Behind the bridge of a cutting machine an energy chain, 118 mm wide over its pins and 40 mm high, lays itself down and lifts off again as the carriage runs; this part carries its lower run and holds its fixed end. Measured from the bridge's middle, brackets with level tops and an M5 thread each stand 40, 500, 950 and 1100 mm to the left, and their tops give 127 mm of width; the threads lie on the chain's centreline, 62 mm from the edge next to the bridge. The chain rests on its side plates, and its crossbars pass 3.5 mm above the floor. The chain's fixed foot has two M5 holes 159 mm to the left, 20 mm to either side of the chain's centreline. The bridge ends at 1250 mm, another tray begins 10 mm left of the middle, the chain with its lines weighs about 30 N per metre, and 12 parts a year are needed.

The chain needs a smooth floor and something to keep it in line, which a shallow channel gives in one piece. I bend it from 2 mm DC01, 124 mm wide outside. Inside it is 120 mm, so the chain has 1 mm on each side, and it fits on the brackets' 127 mm.

The walls are 16 mm high outside. That guides the lower third of the chain and lets it lift out freely as it rolls up. They also stiffen the floor between brackets, which are up to 460 mm apart.

The tray runs from the bridge's end to the next tray, 1240 mm. Four 5.5 mm holes on the centreline meet the brackets' threads, and two more take the chain's foot. The four screws on the centreline must have low button heads: at 2.75 mm these pass 0.75 mm under the chain's crossbars, while a cap head of 5 mm would catch them. Both ends stay open, so that dust can be swept out and the chain can run on past the bridge.

CAD program (CadQuery, mm):

```python
"""Chain tray."""

import cadquery as cq

BOTH = (-1, 1)
CLEAR = {3: 3.4, 4: 4.5, 5: 5.5, 6: 6.6, 8: 9, 10: 11}
SHEET = 2
FRAME_W = 2500
BOX_XS = (-1100, -950)
OUTRIGGER_XS = (*BOX_XS, -500, -40)
TRAY_ENDS, TRAY_W, TRAY_H = (-FRAME_W / 2, -10), 124, 16
CROSS_CHAIN_FIXED = -204
CHAIN_END_HOLES = [(45, s * 20) for s in BOTH]


def holes(d, depth, spots):
    return cq.Workplane("XY").pushPoints(spots).circle(d / 2).extrude(depth)


def tray():
    """Sheet channel, bent at an inside radius of one thickness."""
    start, end = TRAY_ENDS
    length = end - start
    inside = (
        cq.Workplane("XY", origin=(start, 0, SHEET))
        .box(length, TRAY_W - 2 * SHEET, TRAY_H, centered=(False, True, False))
        .edges("<Z and |X")
        .fillet(SHEET)
    )
    return (
        cq.Workplane("XY", origin=(start, 0, 0))
        .box(length, TRAY_W, TRAY_H, centered=(False, True, False))
        .edges("<Z and |X")
        .fillet(2 * SHEET)
        .cut(inside)
        .cut(holes(CLEAR[5], SHEET, [(x, 0) for x in OUTRIGGER_XS]))
    )


channel = tray().cut(
    holes(CLEAR[5], SHEET, [(CROSS_CHAIN_FIXED + x, y) for x, y in CHAIN_END_HOLES])
)

result = channel
```
